This piece is the body of a refrigerator's ice and water dispenser; everything else mounts on it. Coordinates (x,y,z) in mm from recess middle, mid-height and front face; z forward.
- Door opening: x −174.5 to 100.5, y ±172.5; skin z −3.5; edges 21 deep left, 5 right; the sill takes a tab at x −137, y −170.5, back to z −22.
- Touch panel 71.2×347.2×2, flush, centred x −140; reflector 40×274 behind, x −139.
- Board: front z −9.5, screws x −164.5/−113.5, y −149/10/149; wire-cover screws x −157/−121, y 166.
- Paddles, up to 79.5 wide, on 6 mm pins at (±47,163,−31) and (±47,108,−90); spring legs held at (x,y) (51,170), (−58,111), (51,111).
- Funnel screws x ±65.5, level with the pins, 5.8 behind. All screws thread-forming, 2.9×8.
- Water tube 7.94 mm at (0,158,−10), aimed 10° forward.
- Drip tray on the floor, 57.7 deep, two 10 mm hooks at x ±50.
- Cup room 140 wide; 50 N on either paddle; wet; 100,000 a year.

One body has to show a clean face and carry every other piece behind it. At 100,000 a year I injection mould it in ABS, pulled square to the face with slides for the catches and clips, and paint it.

Main walls are 2.5 mm. The rim is 280 x 350 mm and laps the door opening by 2.5 mm. Behind it the recess's top and bottom walls are thinned from the outside to 2 mm and stand at y ±171.9, 0.6 mm inside the opening; the fascia's bed stands 0.5 mm inside it. At 2.5 mm the walls would be only 0.1 mm inside, while a moulding 345 mm tall can easily come out 0.5 mm over, so some covers would not go in. Three fixed catches hook behind the right edge. On the left, three clips, 2 mm thick at the root, bend 2.5 mm as they go in: 1.5 x 2 x 2.5 / 21² = 1.7% strain, acceptable for the few times a cover is fitted.

The paddles' pins snap from behind into 6.25 mm seats through 5.75 mm throats, and the funnel's bosses stand beside them. The water tube snaps into 7.8 mm seats with 7.3 mm throats, in a hood raked 10 degrees.

The recess is 196 mm wide at the face and narrows inward, which also gives the mould its draft. A ledge low on the back wall leads run-off into the tray.

The part in FreeCAD (millimetres):

```python
"""Housing."""

import FreeCAD as App
import Part
from FreeCAD import Vector
from math import asin, atan2, cos, degrees, hypot, radians, sin, sqrt, tan

WALL, THIN = 2.5, 2
DRAFT, RIB_DRAFT = 1, 0.6
PLAY, LONG_PLAY, ROOT_R = 0.2, 0.4, 0.6
BUMP = 0.25  # each side of a snap's throat, which strips off the mould
WIDTH, HEIGHT, RIM_T, RIM_R, RIM_EDGE_R = 280, 350, 3.5, 5, 0.8
SEAT = 3  # the rim's back lies on the door's skin, in one plane all round
RIGHT = 103
LEFT = RIGHT - WIDTH
OPEN_W, OPEN_H, LIP_R = 196, 340, 1.5
SIDE_FLARE, KNEE_Z, KNEE_R, SIDE_DRAFT, END_DRAFT = 27, -13, 50, 8, 2
STEP_Y, STEP_Z, STEP_R = 137, -23, 5
CEILING, COVE_R = 30, 20  # the ceiling's slope from the pull
FLOOR_Z, BACK_SLOPE = -57.5, 12
CORNER_R, EDGE_R, FLOOR_R = 6, 5, 2
CHEEK_X, CHEEK_R, CHEEK_DRAFT = 43.7, 10, 2.5
CHEEK = [(150, -24), (74, -30), (61, -125), (150, -125)]
WINDOW_X, WINDOW_Y = 40.7, (63.5, 151.5)
HOOD_W, HOOD_Z, HOOD_Y, HOOD_TAPER, HOOD_RAKE = 21, -2.5, 159.5, 6, 10
TUBE_SEAT, TUBE_OFF = 7.8, 7.6  # the door's 7.94 mm (5/16 inch) water tube snaps into two seats, which aim it forward by the hood's rake
TUBE_MOUTH = [(4.5, -7), (6.8, -12), (7.2, -22)]
LEDGE, LEDGE_RAMP = (-152, -50), 45  # leads what runs down the back wall into the tray
TAB_X, TAB_Y, TAB_W, TAB_Z = -137, -170.5, 15, -22
GUSSET_Y, GUSSET = -169.5, [(-119.5, -3), (-119, -9), (-104, -9), (-85, -48), (-90, -3)]
CLIP_Y, CLIP_W, CLIP_L, CLIP_NOSE, BARB = (-110, 0, 110), 10, 22, 9.5, 2.5  # spring clips on the left
CLIP_X = LEFT + 2.5
CATCHES = {162: RIGHT + 1.5, 10: RIGHT - 1, -130: RIGHT - 1}  # y and reach of the fixed catches on the right
CATCH_Z, CATCH_LAND, CATCH_L = -9, 5, 26
PILOT_D = 2.3
BOSS_D = 6.2
STRIP_W, BED_LIP, FASCIA_T = 73, 1, 2
FASCIA_W, FASCIA_H = STRIP_W - BED_LIP - 2 * LONG_PLAY, HEIGHT - 2 * (BED_LIP + LONG_PLAY)
FASCIA_X = LEFT + (STRIP_W + BED_LIP) / 2
BOARD_X = -139
BOARD_Z = -9.5
BOARD_HOLES = [(x, y) for x in (-25.5, 25.5) for y in (-149, 10, 149)]
REFLECTOR_W, REFLECTOR_H, REFLECTOR_KEY = 40, 274, 5
RELIEF_X, RELIEF_W = 19, 9  # room for the reflector's gate mark
GUARD_Y = 160
GUARD_HOLES = [(-18, 6), (18, 6)]
WATER_PIVOT, ICE_PIVOT = (163, -31), (108, -90)
PIN_D = 6
PIN_PLAY = 0.25
SADDLE_X, SADDLE_W, SADDLE_T, SADDLE_TOP = 47, 13, 3, 2.2
EAR_GAP = 5.8
EAR_SCREW_X = 65.5
SADDLE_H, PILOT_L = (12, 32), (10, 15)  # water, ice
CAP = PIN_D / 2 + PLAY
COIL_BORE, COIL_X, COIL_GAP = 7, 51, 0.1
ICE_WIRE = 1.6
ICE_COILS = 4
ICE_LEGS = (32, 20)
FORK_W = 5.6
FORK_SLOT = 2.2
WATER_FORK, ICE_FORK = (170, -28.5), (111, -80)
FINGER_Y = (27, 39)
TRAY_H = 12
HOOK_X = (-50, 50)
HOOK_W = 10
HOOK_DROP = 2.4


def slope(angle):
    return tan(radians(angle))


def polar(length, angle, start=(0, 0)):
    return start[0] + length * cos(radians(angle)), start[1] + length * sin(radians(angle))


def ceiling_y(z, behind=0):
    return STEP_Y + (z - STEP_Z) * slope(CEILING) + behind / cos(radians(CEILING))


def back_z(y):
    return FLOOR_Z - (y - FLOOR_Y) * slope(BACK_SLOPE)


def side_x(z):
    """Half the width of the recess at a depth."""
    return OPEN_W / 2 + max(z, KNEE_Z) * slope(SIDE_FLARE) + min(z - KNEE_Z, 0) * slope(SIDE_DRAFT)


FLOOR_Y = -OPEN_H / 2 - FLOOR_Z * slope(END_DRAFT)
COVE_Z = back_z(ceiling_y(0)) / (1 + slope(CEILING) * slope(BACK_SLOPE))
PIVOTS = (WATER_PIVOT, ICE_PIVOT)
HOOD_MOUTH = App.Placement(
    Vector(0, HOOD_Y, HOOD_Z),
    App.Rotation(Vector(-1, 0, 0), Vector(0, *polar(1, 90 - HOOD_RAKE)), Vector(0, *polar(1, -HOOD_RAKE))),
)
FRONT = App.Placement()
SIDEWAYS = App.Rotation(Vector(1, 1, 1), 120)  # X to Y, Y to Z, Z to X
UPRIGHT = App.Rotation(Vector(1, 0, 0), 90)  # Y to Z


def coil(wire, coils, legs, touch, gap, along):
    """Length of a torsion spring on its pin. Its moving leg lies over a corner of the paddle; its fixed leg ends on a face that runs along an angle, so far from the pivot."""
    out = COIL_BORE / 2 + wire
    start = degrees(atan2(touch[1], touch[0]) + asin(out / hypot(*touch))) - 90
    finish = along + 90 + degrees(asin((gap - out) / legs[1]))
    return (wire + COIL_GAP) * (coils + (start - finish) % 360 / 360)


ICE_COIL = coil(ICE_WIRE, ICE_COILS, ICE_LEGS, (FINGER_Y[0], 0), (ICE_PIVOT[0] - ceiling_y(ICE_PIVOT[1], WALL)) * cos(radians(CEILING)), 90 - CEILING)


def outline(points, grow, *rounds):
    """A polygon, grown all round, with a radius on the corner nearest to each given point."""
    wire = Part.makePolygon([Vector(*p) for p in [*points, points[0]]])
    if grow:
        wire = wire.makeOffset2D(grow, join=2)
    corners = [v.Point for v in wire.OrderedVertexes]
    count = len(corners)
    turns = [[corner] for corner in corners]
    for point, radius in rounds:
        i = min(range(count), key=lambda n: (corners[n] - Vector(*point)).Length)
        before = (corners[i - 1] - corners[i]).normalize()
        after = (corners[(i + 1) % count] - corners[i]).normalize()
        half = before.getAngle(after) / 2
        middle = (before + after).normalize() * (radius / sin(half) - radius)
        run = radius / tan(half)
        turns[i] = [corners[i] + before * run, corners[i] + middle, corners[i] + after * run]
    edges = []
    for i, turn in enumerate(turns):
        if len(turn) == 3:
            edges.append(Part.Arc(*turn).toShape())
        edges.append(Part.LineSegment(turn[-1], turns[(i + 1) % count][0]).toShape())
    return Part.Wire(edges)


def rectangle(width, height):
    x, y = width / 2, height / 2
    return outline([(-x, -y), (x, -y), (x, y), (-x, y)], 0)


def rounded(width, height, radius):
    return rectangle(width - 2 * radius, height - 2 * radius).makeOffset2D(radius)


def drafted(near, depth, draft):
    """Extrude an outline with a draft that keeps its corners sharp."""
    far = near.makeOffset2D(-abs(depth) * slope(draft), join=2)
    return Part.makeLoft([near, far.translated(Vector(0, 0, depth))], True, True)


def pegs(points, d, height, draft):
    """Round pegs with a draft, one on each point."""
    return [Part.makeCone(d / 2, d / 2 - height * slope(draft), height, point) for point in points]


def across(section):
    """A section in Y and Z, extruded over the whole width."""
    face = Part.Face(section)
    face.Placement = App.Placement(Vector(-WIDTH / 2, 0, 0), SIDEWAYS)
    return face.extrude(Vector(WIDTH, 0, 0))


def along(section):
    """A section in X and Z, extruded beyond the whole height."""
    face = Part.Face(section)
    face.Placement = App.Placement(Vector(0, HEIGHT, 0), UPRIGHT)
    return face.extrude(Vector(0, -2 * HEIGHT, 0))


def plate(points, y, reach):
    """A polygon in X and Z, extruded so far to each side of y."""
    corners = [Vector(x, y - reach, z) for x, z in [*points, points[0]]]
    return Part.Face(Part.makePolygon(corners)).extrude(Vector(0, 2 * reach, 0))


def beyond(plane, offset=0):
    """The space on the far side of a plane."""
    space = Part.makeBox(500, 500, 500, Vector(-250, -250, offset))
    space.Placement = plane
    return space


def is_level(face):
    return isinstance(face.Surface, Part.Plane) and abs(face.Surface.Axis.z) > 0.9999


def recess(grow):
    """The room for the cup, grown all round."""
    over = 10
    top = OPEN_H / 2 + over * slope(END_DRAFT)
    cove = (ceiling_y(COVE_Z), COVE_Z)
    step = (STEP_Y, STEP_Z)
    room = across(
        outline(
            [(-top, over), (FLOOR_Y, FLOOR_Z), cove, step, (OPEN_H / 2 + STEP_Z * slope(END_DRAFT), STEP_Z), (top, over)],
            grow,
            (step, STEP_R - grow),
            (cove, COVE_R + grow),
        )
    )
    sides = outline(
        [(s * side_x(z), z) for s in (-1, 1) for z in (-130, KNEE_Z, 20)[::s]],
        grow,
        *[((s * side_x(KNEE_Z), KNEE_Z), KNEE_R - grow) for s in (-1, 1)],
    )
    room = room.common(along(sides))
    upper_end = max(room.Faces, key=lambda f: f.CenterOfMass.y)
    room = room.makeFillet(CORNER_R + grow, sorted(upper_end.Edges, key=lambda e: e.CenterOfMass.z)[1:-1])
    shelf = min(filter(is_level, room.Faces), key=lambda f: f.CenterOfMass.z)
    room = room.makeFillet(EDGE_R + grow, sorted(shelf.Edges, key=lambda e: e.CenterOfMass.y)[1:])
    lower_end = min(room.Faces, key=lambda f: f.CenterOfMass.y)
    room = room.makeFillet(FLOOR_R + grow, sorted(lower_end.Edges, key=lambda e: e.CenterOfMass.z)[:-1])

    # drip ledge
    ledge = [LEDGE, polar(40, -LEDGE_RAMP, LEDGE), polar(40, -90 - END_DRAFT, LEDGE)]
    room = room.cut(across(outline(ledge, -grow, (LEDGE, ROOT_R))))

    # the cheeks that flank the paddles
    flanks = [(s * (CHEEK_X - grow + (STEP_Z - z) * slope(CHEEK_DRAFT)), z) for s in (-1, 1) for z in (-130, 0)[::s]]
    cheeks = across(outline(CHEEK, -grow, (CHEEK[1], CHEEK_R - grow))).common(along(outline(flanks, 0)))
    if not grow:
        cheeks = cheeks.makeFillet(THIN, [e for e in cheeks.Edges if not isinstance(e.Curve, Part.Line)])
    return room.cut(cheeks)


def arch(width, front, depth):
    """An outline with a round nose at y = front, and drafted legs that run back."""
    r = width / 2
    right, left = (polar(r, angle, (0, front - r)) for angle in (END_DRAFT, 180 - END_DRAFT))
    nose = Part.Arc(Vector(*right), Vector(0, front), Vector(*left)).toShape()
    legs = [left, polar(depth, -90 - END_DRAFT, left), polar(depth, -90 + END_DRAFT, right), right]
    return Part.Wire([nose, *Part.makePolygon([Vector(*p) for p in legs]).Edges])


def keyhole(d, mouth, depth):
    """A round seat, the throat that snaps round a pin or tube, and its lead-in."""
    half = [(d / 2 - BUMP, -sqrt(BUMP * (d - BUMP))), *mouth]
    throat = [Vector(s * x, y) for s in (-1, 1) for x, y in half[::-s]]
    seat = Part.Arc(throat[-1], Vector(0, d / 2), throat[0]).toShape()
    return Part.Face(Part.Wire([seat, *Part.makePolygon(throat).Edges])).extrude(Vector(0, 0, depth))


def fork(depth):
    """The seat of a spring's fixed leg, with a slot so deep."""
    seat = drafted(rectangle(FORK_W, THIN), 12, -RIB_DRAFT)
    return seat.cut(drafted(rectangle(FORK_SLOT, FORK_W), depth, RIB_DRAFT))


def hood():
    """The nozzle's hood, before it is hollowed."""
    return (
        drafted(arch(HOOD_W, HOOD_Z, 20), 20, HOOD_TAPER)
        .rotated(Vector(0, 0, 0), Vector(1, 0, 0), 90)
        .translated(Vector(0, OPEN_H / 2 + 1, 0))
        .common(beyond(HOOD_MOUTH))
    )


def reflector_outline(grow):
    x, y = REFLECTOR_W / 2, REFLECTOR_H / 2
    corners = [(-x, -y), (x, -y), (x, y - REFLECTOR_KEY), (x - REFLECTOR_KEY, y), (-x, y)]  # it goes in one way only
    return outline(corners, grow, *[(corner, 2.5 + grow) for corner in corners])


def fascia_outline(grow):
    x, y = FASCIA_W / 2, FASCIA_H / 2
    left, right = RIM_R - BED_LIP - LONG_PLAY + grow, 0.5 + grow
    return outline(
        [(-x, -y), (x, -y), (x, y), (-x, y)],
        grow,
        ((-x, -y), left),
        ((-x, y), left),
        ((x, -y), right),
        ((x, y), right),
    )


def clip():
    """A spring clip that holds the cover in the door; its lead-in is 20 degrees, and a ramp of 70 lets it be prised out."""
    end = -CLIP_L - CLIP_NOSE
    profile = [(0, 0), (0.2, 1 - CLIP_L), (-BARB, -CLIP_L), (-BARB, -CLIP_L - 1), (0.6, end), (1.6, end), (THIN, 0)]
    return plate(profile, 0, CLIP_W).common(drafted(rectangle(CLIP_W, CLIP_W), end, END_DRAFT))


def rim():
    """The drafted rim: two crossed bars, and a quarter of a cone in each corner."""
    inset = RIM_T * slope(DRAFT)
    x, y = WIDTH / 2 - RIM_R, HEIGHT / 2 - RIM_R
    bars = []
    for half, reach in ((WIDTH / 2, y), (HEIGHT / 2, x)):
        bars.append(plate([(-half, 0), (half, 0), (half - inset, RIM_T), (inset - half, RIM_T)], 0, reach))
    parts = [bars[1].rotated(Vector(0, 0, 0), Vector(0, 0, 1), 90)]
    corner = Part.makeCone(RIM_R, RIM_R - inset, RIM_T, Vector(0, 0, 0), Vector(0, 0, 1), 90)
    for angle, place in ((0, (x, y)), (90, (-x, y)), (180, (-x, -y)), (270, (x, -y))):
        parts.append(corner.rotated(Vector(0, 0, 0), Vector(0, 0, 1), angle).translated(Vector(*place)))
    return bars[0].multiFuse(parts).removeSplitter()


strip_bosses = [(BOARD_X + x, y) for x, y in BOARD_HOLES] + [(BOARD_X + x, GUARD_Y + y) for x, y in GUARD_HOLES]
bed_z = -FASCIA_T - WALL

housing = rim().translated(Vector(LEFT + WIDTH / 2, 0, -RIM_T))
housing = housing.makeFillet(RIM_EDGE_R, max(housing.Faces, key=lambda f: f.CenterOfMass.z).Edges)

# floor of the fascia's bed, inside the rim's seat
bed = drafted(rounded(STRIP_W - BED_LIP, HEIGHT - 2 * SEAT, RIM_R - SEAT), bed_z + RIM_T, DRAFT)
housing = housing.fuse(bed.translated(Vector(LEFT + SEAT + (STRIP_W - BED_LIP) / 2, 0, -RIM_T)))
# walls of the recess; the top and bottom ones are thinned from the outside, to clear the door's opening
ends = [(s * (OPEN_H / 2 + THIN + z * slope(END_DRAFT)), z) for s in (-1, 1) for z in (-130, 0)[::s]]
housing = housing.fuse(recess(WALL).cut(beyond(FRONT, -RIM_T)).common(across(outline(ends, 0))))

# saddles and funnel bosses
for (y, z), reach in zip(PIVOTS, SADDLE_H):
    saddle = drafted(rectangle(SADDLE_T, SADDLE_W), reach, -RIB_DRAFT)
    for x in (-SADDLE_X, SADDLE_X):
        housing = housing.fuse(saddle.translated(Vector(x, y, z - SADDLE_TOP)))
    ears = [Vector(x, y, z - EAR_GAP) for x in (-EAR_SCREW_X, EAR_SCREW_X)]
    housing = housing.fuse(pegs(ears, BOSS_D, reach + 2, -RIB_DRAFT))
housing = housing.fuse(fork(STEP_Z - WALL - WATER_FORK[1]).translated(Vector(COIL_X, *WATER_FORK)))
for x in (-COIL_X - ICE_COIL, COIL_X):
    housing = housing.fuse(fork(12).translated(Vector(x, *ICE_FORK)))

# gusset between the strip and the recess
gusset = plate(GUSSET, GUSSET_Y, WALL).common(
    drafted(rectangle(WIDTH, WALL), GUSSET[3][1], RIB_DRAFT).translated(Vector(0, GUSSET_Y, -RIM_T))
)
housing = housing.fuse(gusset)

for y, reach in CATCHES.items():
    root = side_x(CATCH_Z - CATCH_L)
    profile = [(root, CATCH_Z), (root, CATCH_Z - CATCH_L), (reach - 0.2, CATCH_Z - CATCH_LAND), (reach, CATCH_Z)]
    catch = plate(profile, y, WALL).common(
        drafted(rectangle(50, THIN), -CATCH_L, RIB_DRAFT).translated(Vector(RIGHT, y, CATCH_Z))
    )
    housing = housing.fuse(catch)

housing = housing.cut(recess(0))
front = max(housing.Faces, key=lambda f: f.CenterOfMass.z)
housing = housing.makeFillet(LIP_R, min(front.Wires, key=lambda w: w.Length).Edges)

# window for the paddles and the funnel
window = drafted(rounded(2 * WINDOW_X, WINDOW_Y[1] - WINDOW_Y[0], 2), -100, -RIB_DRAFT)
housing = housing.cut(window.translated(Vector(0, sum(WINDOW_Y) / 2, STEP_Z)))

# slots for the tray's hooks, in the shelter of the ledge
slot_h = THIN + HOOK_DROP + 0.8
slot = drafted(rounded(HOOK_W + 2, slot_h, 1), -10, -DRAFT)
for x in HOOK_X:
    housing = housing.cut(slot.translated(Vector(x, FLOOR_Y + TRAY_H - THIN - PLAY + slot_h / 2, FLOOR_Z)))

# hood over the water tube
hollow = Part.Face(arch(HOOD_W - 2 * WALL - 2, HOOD_Z - WALL - 1, 20)).extrude(Vector(0, 0, OPEN_H / 2 - WINDOW_Y[1]))
hollow.Placement = App.Placement(Vector(0, OPEN_H / 2 - 1.5, 0), App.Rotation(Vector(1, 0, 0), 90 + DRAFT))
housing = housing.cut(hollow)
housing = housing.fuse(hood().common(beyond(FRONT, STEP_Z - 1)).cut(hollow.common(beyond(HOOD_MOUTH, THIN))))
tube = keyhole(TUBE_SEAT, TUBE_MOUTH, 20)
tube.Placement = HOOD_MOUTH.multiply(App.Placement(Vector(0, -TUBE_OFF, -1), App.Rotation()))
housing = housing.cut(tube)

# seats for the pins, and pilot holes beside them
for (y, z), depth in zip(PIVOTS, PILOT_L):
    end = SADDLE_X + SADDLE_T
    pin = keyhole(PIN_D + PIN_PLAY, [(PIN_D / 2 + 0.6, -CAP)], 2 * end)
    pin.Placement = App.Placement(Vector(-end, y, z), SIDEWAYS)
    housing = housing.cut(pin)
    ears = [Vector(x, y, z - EAR_GAP) for x in (-EAR_SCREW_X, EAR_SCREW_X)]
    housing = housing.cut(pegs(ears, PILOT_D, depth, RIB_DRAFT))

fascia = drafted(fascia_outline(LONG_PLAY), FASCIA_T, -RIB_DRAFT)
housing = housing.cut(fascia.translated(Vector(FASCIA_X, 0, -FASCIA_T)))

# window for the reflector
reflector = drafted(reflector_outline(LONG_PLAY), -WALL, -DRAFT)
housing = housing.cut(reflector.translated(Vector(BOARD_X, 0, -FASCIA_T)))
relief = drafted(rounded(RELIEF_W, RELIEF_W, 2), -WALL, -DRAFT)
housing = housing.cut(relief.translated(Vector(BOARD_X + RELIEF_X, 0, -FASCIA_T)))


def at_boss_root(edge):
    c = edge.CenterOfMass
    return abs(c.z - bed_z) < 0.01 and any(hypot(c.x - x, c.y - y) < BOSS_D / 2 for x, y in strip_bosses)


board = [Vector(x, y, BOARD_Z) for x, y in strip_bosses]
housing = housing.fuse(pegs(board, BOSS_D, bed_z - BOARD_Z, -DRAFT))
housing = housing.makeFillet(ROOT_R, [e for e in housing.Edges if at_boss_root(e)])
housing = housing.cut([Part.makeCylinder(PILOT_D / 2, -BOARD_Z, point) for point in board])

for y in CLIP_Y:
    housing = housing.fuse(clip().translated(Vector(CLIP_X, y, -RIM_T)))

# tab that sits in the door's sill
tab_end = rectangle(TAB_W - 6, WALL - 1).translated(Vector(0, 0, TAB_Z - bed_z))
tab = Part.makeLoft([rectangle(TAB_W, WALL), tab_end], True, True)
housing = housing.fuse(tab.translated(Vector(TAB_X, TAB_Y, bed_z)))

result = housing.removeSplitter()
Part.show(result)
```
